- Closes an assembly hole in the top flange of a placement head, so that dropped screws and dust don't fall into the belt drive below. It comes off for service.
- Datum: centre of the hole, which is 25 mm in diameter.
- The flange is flat and 38 mm wide; its front edge is 19 mm from the datum.
- M3 threads: two, 13 mm toward the front, at ±12.5 mm.
- A servo mount, as wide as the flange, stands on it from 7 mm behind the datum and covers the rest of the hole.
- No load beyond a finger's push; 3 g from the gantry.
- Needed: 800 a year.

Nothing here calls for more than a flat plate: 1.5 mm DC01, laser cut, tumbled and blackened. Thinner sheet would close the hole as well, but would bend more easily when it is prised off.

It spans the flange's full 38 mm, so it overlaps the hole by 6.5 mm on each side. Its rear edge stops 0.5 mm short of the servo mount. That gap is small enough to keep screws out, and the cover still lifts off without touching the mount. At the front it reaches 21 mm from the hole's centre, 2 mm past the flange, which gives a fingernail something to lift.

Both screws sit in front of the hole, where the flange has metal for their threads. The holes are 3.4 mm, loose enough that the plate needs no fitting.

CAD program (CadQuery, mm):

```python
"""Flange cover.

The centre of the flange's hole, the brief's datum, is at x = 0, y = 57; y points to the front.
"""

import cadquery as cq

WIDTH = 38
HALF = WIDTH / 2
SPINDLE_Z = 31
CLEAR_M3 = 3.4
SHEET_T = 1.5  # the plate's thickness
COVER_Z = (SPINDLE_Z + HALF + 0.5, 78)
COVER_HOLES = [(s * 12.5, 70) for s in (-1, 1)]

cover = (
    cq.Workplane("XY")
    .center(0, sum(COVER_Z) / 2)
    .rect(WIDTH, COVER_Z[1] - COVER_Z[0])
    .extrude(SHEET_T)
    .edges("|Z")
    .fillet(1)
)
holes = cq.Workplane("XY").pushPoints(COVER_HOLES).circle(CLEAR_M3 / 2).extrude(SHEET_T)

result = cover.cut(holes)
```
